- Joins the top plate of a tilting cradle to one of its two side plates. The side plate must come off and return to exactly the same place.
- Heights are from the tilt axis, widths from the cradle's middle.
- Top plate: underside at 167, 250 wide; this piece is welded beneath its end.
- Side plate: 250 wide, 20 thick, top edge at 163; it lies against the outer face.
- Two 10 mm ribs, centred at ±38 and 60 high, are welded to the inner face.
- Screw heads on the side plate's inner face reach up to 81.
- Torque between the plates about the tilt axis: 3,740 N m at the drive's peak, 5,800 N m in a rare run into the end stop.
- Two per machine, 400 a year.

This joint passes the full tilt torque yet must come apart, so screws clamp it and dowels keep its place. The lug is S235 flat bar, sawn to 250 and welded on with stock outside. That face is milled after stress relief, leaving 16 mm.

Its 60 mm height matches the ribs and ends at 107, well above the screw heads at 81. Three M12 threads run right through, at -88, 0 and 88. Two dowel holes sit further out, at ±108, where the lever is longest. They are reamed to 7.98 so the lug grips 8 mm dowels when the side plate comes off.

In an overrun the outer two screws, at about 60 kN each, hold 2 × 60 × 0.15 × 0.088 = 1.6 kN m by friction. The rest puts 19.5 kN on each dowel. Over 14 mm of hole that is 174 MPa, below the steel's 235.

The model, in FreeCAD:

```python
"""Lug. Built about the tilt axis, like the side plate that is screwed to it."""

import FreeCAD as App
import Part
from FreeCAD import Vector

AXIS_Z = 450
EDGE_BREAK = 0.3  # round the outline of both faces
CRADLE_D = 250
TOP_T = 20
TOP_Z = 637
LUG_T, LUG_H = 16, 60
CHEEK_SCREWS = [(y, 139) for y in (-88, 0, 88)]
CHEEK_DOWELS = [(y, 148) for y in (-108, 108)]
CHEEK_DOWEL_D = 8
LUG_DOWEL_D = CHEEK_DOWEL_D - 0.02
UNDER_Z = TOP_Z - TOP_T


def holes(plate, points, d):
    """Holes right through, along z."""
    return plate.cut([Part.makeCylinder(d / 2, LUG_T + 2, Vector(x, y, -1)) for x, y in points])


def break_edges(plate):
    """Breaks the outline of both faces of a flat plate."""
    edges = [e for e in plate.Edges if e.BoundBox.ZLength < LUG_T / 2]
    return plate.makeChamfer(EDGE_BREAK, edges)


lug = Part.makeBox(CRADLE_D, LUG_H, LUG_T, Vector(-CRADLE_D / 2, UNDER_Z - AXIS_Z - LUG_H, 0))
lug = break_edges(lug)
lug = holes(lug, CHEEK_SCREWS, 12)
lug = holes(lug, CHEEK_DOWELS, LUG_DOWEL_D)

result = lug
Part.show(result)
```
